Needed 120 times a year, this piece is the base of the steel frame inside a robot's torso, and it must come off its mount with hand tools. Taking the mount's flat top as z = 0 (x sideways, y back), the mount has M6 threads at x = ±20, y = -9 and 19, a 25 mm square tube rises from the foot at (0, 4) leaning 16 degrees forward, and the chest shell meets it at y = -40.5 with M6 threads at x = ±26, z = 28. A lean of 100 N on the robot's hands acts 255 mm ahead of y = 0, a guest can push the chest backward with 100 N, and cables climb behind at y = 38.

Two faces at right angles have to be joined, one lying on the mount and one standing against the chest. One bend in 4 mm mild steel gives both from a single laser-cut blank, and the tube can be welded straight onto it.

The lean gives 100 x 0.26 = 26 N m about the screws, or 465 N in each rear one. They sit 7.5 mm outside the tube's side, so the plate between bends with 3.5 N m, about 50 MPa on a 28 mm strip. The spacing also leaves 2.5 mm between the tube and a 10 mm screw head.

If the chest push came through the two lower screws alone, the upstand would see 100 x 28 = 2.8 N m across its 76 mm width, which is slight. It ends 12 mm above those screws. The foot ends at y = 30, clear of the cables. All six holes are 6.6 mm, which gives some room to align the shells.

The model, in CadQuery:

```python
"""Frame foot. Bolts onto the rocker; its upstand takes the chest's lower bolts."""

import cadquery as cq

BOW_Z = 1040
PORT_Z = 1152
CLEAR = {3: 3.4, 4: 4.5, 5: 5.5, 6: 6.6, 8: 9}      # clearance holes
THICK = 4
TUBE = 25
ROCKER_TOP = 84
ROCKER_Y = (-20, 28)
FRAME_Z = BOW_Z + ROCKER_TOP
FRAME_HOLES = [(x, y) for x in (-20, 20) for y in (-9, 19)]
BAR_Y = -28
BAR_Z = 1250
BAR_FRONT = BAR_Y - TUBE / 2
CHEST_BOLTS = [(-78, BAR_Z), (78, BAR_Z), (-26, PORT_Z), (26, PORT_Z)]


def bent(front, back, top, t, width):
    """An angle of sheet, with an inside radius of one thickness and rounded corners."""
    return (
        cq.Workplane("YZ")
        .polyline([(front, 0), (back, 0), (back, t), (front + t, t), (front + t, top), (front, top)])
        .close()
        .extrude(width / 2, both=True)
        .edges(cq.selectors.NearestToPointSelector((0, front + t, t)))
        .fillet(t)
        .edges(cq.selectors.NearestToPointSelector((0, front, 0)))
        .fillet(2 * t)
        .edges("(|Y and >Z) or (|Z and >Y)")
        .fillet(4)
    )


def holes(plane, spots, d, reach):
    """Cutters for holes square to a plane, reaching that far to both sides of it."""
    return plane.pushPoints(spots).circle(d / 2).extrude(reach, both=True)


y = BAR_FRONT + THICK / 2
result = (
    bent(BAR_FRONT, ROCKER_Y[1] + 2, PORT_Z + 12 - FRAME_Z, THICK, 76)
    .cut(holes(cq.Workplane("XY"), FRAME_HOLES, CLEAR[6], 6))
    .cut(holes(cq.Workplane("XZ", origin=(0, y, 0)), [(x, z - FRAME_Z) for x, z in CHEST_BOLTS[2:]], CLEAR[6], 5))
)
```
